A 3 mm cotton cord goes up, over this pulley and down again, and a load cell underneath weighs it. The two legs must hang 26 mm apart, centre to centre. With 135 N in the cord the pulley carries 270 N.

It turns on two flanged ball bearings, 6 x 10 x 3 mm, with flanges 11.2 mm across and 0.6 mm thick. Their outer faces are to be 8.2 mm apart, flanges outward. The fork that holds it is 26 mm wide inside, and its floor is 21 mm below the axis.

Nothing covers the pulley from above, and the cord may briefly lose most of its tension, yet it should stay on. Friction and a wobbling rim both show up in the reading. We need three a year, for a dry room.

The legs' spacing sets the cord's centre at 13 mm radius, so the groove's root is at 11.5 mm. With no keeper above, the groove itself must hold a loose cord. I make it 4.5 mm deep, one and a half cords, which brings the outside to 32 mm and leaves 5 mm to the fork's floor.

The groove is 3.5 mm wide with a fully round bottom, so the cord lies in it without being pinched.

Nylon turned from rod suits three pieces. It needs no tooling, is light and gives cotton a smooth track. The wheel is 7 mm wide, which with two 0.6 mm flanges makes the 8.2 mm asked for.

The bore is 9.95 mm, a light press on the 10 mm bearings, and the flanges keep the wheel between them. Some 6.5 mm of nylon between bore and groove carries the load. Chamfers of 0.3 mm lead the bearings in.

The part in CadQuery (millimetres):

```python
"""Sensing pulley."""

import cadquery as cq

LEAD_IN = 0.3
CORD_D = 3
PULLEY_W, GROOVE_W = 7, 3.5
SENSING_PULLEY_D, SENSING_PITCH_R = 32, 13  # open above: its groove is 1.5 cords deep, to hold a loose cord
PULLEY_BEARING = (6, 10, 3)
PULLEY_SEAT = PULLEY_BEARING[1] - 0.05

diameter = SENSING_PULLEY_D
pitch_r = SENSING_PITCH_R

root = pitch_r - CORD_D / 2
groove = (
    cq.Workplane("XZ")
    .moveTo(root + diameter / 2, 0)
    .slot2D(diameter, GROOVE_W)
    .revolve(360, (0, 0), (0, 1))
)
wheel = (
    cq.Workplane("XY")
    .circle(diameter / 2)
    .circle(PULLEY_SEAT / 2)
    .extrude(PULLEY_W / 2, both=True)
    .edges(cq.selectors.RadiusNthSelector(0))
    .chamfer(LEAD_IN)
    .cut(groove)
)

result = wheel
```
